Two gears of a mini servo turn on one fixed axle, one above the other. Design the axle. Heights are from the floor that it stands on.

- Brass bushes, bore Ø1.400 mm, hold it from 0 to 1.5 mm and from 9.35 to 10.85 mm. The upper one is closed at 10.85 mm.
- The gears' bores are also Ø1.400 mm. They turn at about 4,200 and 240 rpm at the rated speed, greased. Any play here shows up as slop at the output.
- At stall the upper gear pushes it sideways with 96 N at 5.95 mm and 54 N at 8.5 mm, in directions 40° apart.
- It is dropped in from above through the lower gear, and the upper bush is later lowered over it without a view of the end.
- Quantity: 20,000 a year.

Bending decides the material. Between the bush faces the two loads make about 206 N mm at the 96 N load. A Ø1.392 mm pin has a section modulus of 0.265 mm³, so it sees about 780 MPa. Soft wire would bend, so I use 100Cr6 bearing steel, cut from wire, hardened and ground. The hard, ground surface is also what the gears need to run on.

The diameter leaves 0.008 mm of play in the 1.400 mm bores: enough for a film of grease, and little to add to the slop.

At 10.75 mm long, it stops 0.1 mm short of the closed upper bush, so the case can shut without clamping it. Each end tapers by 0.2 mm in radius over 0.3 mm, which guides it through the lower gear and lets the upper bush find it. The ends are alike, so it can go in either way up.

The model, in build123d:

```python
"""Long pin."""

from build123d import *

DECK = 16.5
DECK_T = 1.8
DECK_UNDER = DECK - DECK_T
WELL_DEPTH = 0.5
WELL_FLOOR = DECK - WELL_DEPTH
LEAD_IN, LONG_LEAD_IN = 0.2, 0.3
FACE_1, FACE_2, FACE_3, FACE_4 = 1.4, 1.0, 1.6, 3.0
FACE_GAP, END_PLAY = 0.25, 0.05  # between wheels that overlap, and at each thrust face: with all the float taken up, 0.1 is left
WHEEL_1_Z = WELL_FLOOR + FACE_GAP
WHEEL_2_Z = WHEEL_1_Z + FACE_1 + FACE_GAP
OUTPUT_Z = WHEEL_2_Z + FACE_2 + FACE_GAP
WHEEL_3_Z = OUTPUT_Z + FACE_4 + FACE_GAP
TRAIN_TOP = WHEEL_3_Z + FACE_3
PIN_BORE = 1.4  # the sized bores of gears and bushes
LONG_PIN_PLAY = 0.008
LONG_PIN_D = PIN_BORE - LONG_PIN_PLAY
BUSH_LENGTH = 1.5
UPPER_BUSH_Z = TRAIN_TOP + END_PLAY
PIN_TOP = UPPER_BUSH_Z + BUSH_LENGTH - 2 * END_PLAY
LONG_PIN_LENGTH = PIN_TOP - DECK_UNDER


def turned(*points):
    """The solid that the (radius, height) points sweep about z."""
    with BuildPart() as body:
        with BuildSketch(Plane.XZ):
            Polygon(*points, align=None)
        revolve(axis=Axis.Z)
    return body.part


def pin_profile(d, length):
    return [(d / 2 - LEAD_IN, 0), (d / 2, LONG_LEAD_IN), (d / 2, length - LONG_LEAD_IN), (d / 2 - LEAD_IN, length)]


d = LONG_PIN_D
length = LONG_PIN_LENGTH

with BuildPart() as part:
    add(turned((0, 0), *pin_profile(d, length), (0, length)))

result = part.part
```
